Hirers land our quadcopters hard and slide them over gravel, nose first. This part sits under the nose of the bottom plate and is scraped in its place; 5,000 a year, plus spares.

Take the midpoint between two M3 screws, 30.5 mm apart, as datum. The screws come from below and also hold the plate above. That plate's edge lies 15.3 mm ahead at its foremost points and 19.2 mm out on each side. Elsewhere under the same plate there are screw heads 1.65 mm high, which must not touch flat ground. The nose screws' own heads, also 1.65 mm, may. The tail stands on a 2 mm guard of its own, with the same heads under it.

It should weigh next to nothing. Assembly lowers it over standing screws. The shop cannot cut carbon-fibre sheet yet; sets for fit checks may come first, but do not fly.

A flat plate is enough: it is cheap to replace, and its edge meets the gravel before the bottom plate's. It stands out 0.9 mm past the bottom plate at the sides and 1.6 mm at the front.

At 2 mm thick, with 1.65 mm heads under it, it lifts the bottom plate 3.65 mm, level with the tail. The other screw heads then hang 2 mm clear of flat ground.

Only the rim and the ground round the screws do any work, so the plate is a U, open to the rear. That keeps it light.

Flight pieces are routed from carbon-epoxy sheet and fit-check pieces from phenolic laminate. The two 3.2 mm holes open to 3.8 mm below, to find the standing screws. The outline is chamfered 0.3 mm on both faces.

The model, in CadQuery:

```python
"""Front guard, its underside at z = 0. The nose points to -y and +x is the left side; the brief's datum, midway between the screws, is at (0, -69.3)."""

import math
import cadquery as cq

GUARD_T = 2
EDGE = 0.3  # chamfer on both faces of every outline
M3_CLEAR = 3.2
MOUTH_D = M3_CLEAR + 2 * EDGE  # lead-in where a plate drops over a screw
NOSE = (15.25, -69.3)
FRONT_GUARD = [(0, -84.8, 20), (4.8, -84.2, 4), (6.8, -83.3, 1.5), (9.5, -87, 2.2), (18.6, -81, 15), (20.2, -67.8, 2), (16, -63.6, 2), (11.8, -63.6, 1.5),
               (11, -69, 4), (5.5, -78.8, 2), (0, -79.1, 10)]


def pair(place):
    """A place on the left side and its twin on the right."""
    return [place, (-place[0], place[1])]


def whole(half):
    """The corners of a half outline, and back along the other side."""
    return half + [(-x, y, r) for x, y, r in reversed(half) if x]


def contour(corners):
    """A closed outline along corners (x, y, radius): straight lines, and an arc in each corner."""
    spots = [cq.Vector(x, y) for x, y, _ in corners]
    turns = []
    for k, (_, _, radius) in enumerate(corners):
        back, ahead = (spots[k - 1] - spots[k]).normalized(), (spots[(k + 1) % len(spots)] - spots[k]).normalized()
        leg = radius / math.tan(back.getAngle(ahead) / 2)
        turns.append((spots[k] + back * leg, spots[k] + ahead * leg))

    first = turns[0][1]
    outline = cq.Workplane("XY").moveTo(first.x, first.y)
    for start, end in turns[1:] + turns[:1]:
        outline = outline.lineTo(start.x, start.y).tangentArcPoint((end.x, end.y), relative=False)
    return outline.close()


half = FRONT_GUARD
screw = NOSE

plate = contour(whole(half)).extrude(GUARD_T)
plate = plate.faces("<Z or >Z").edges().chamfer(EDGE)

# the screw holes start at the underside
result = (
    plate.faces("<Z")
    .workplane(origin=(0, screw[1], 0))
    .pushPoints(pair((screw[0], 0)))
    .cskHole(M3_CLEAR, MOUTH_D, 90)
)
```
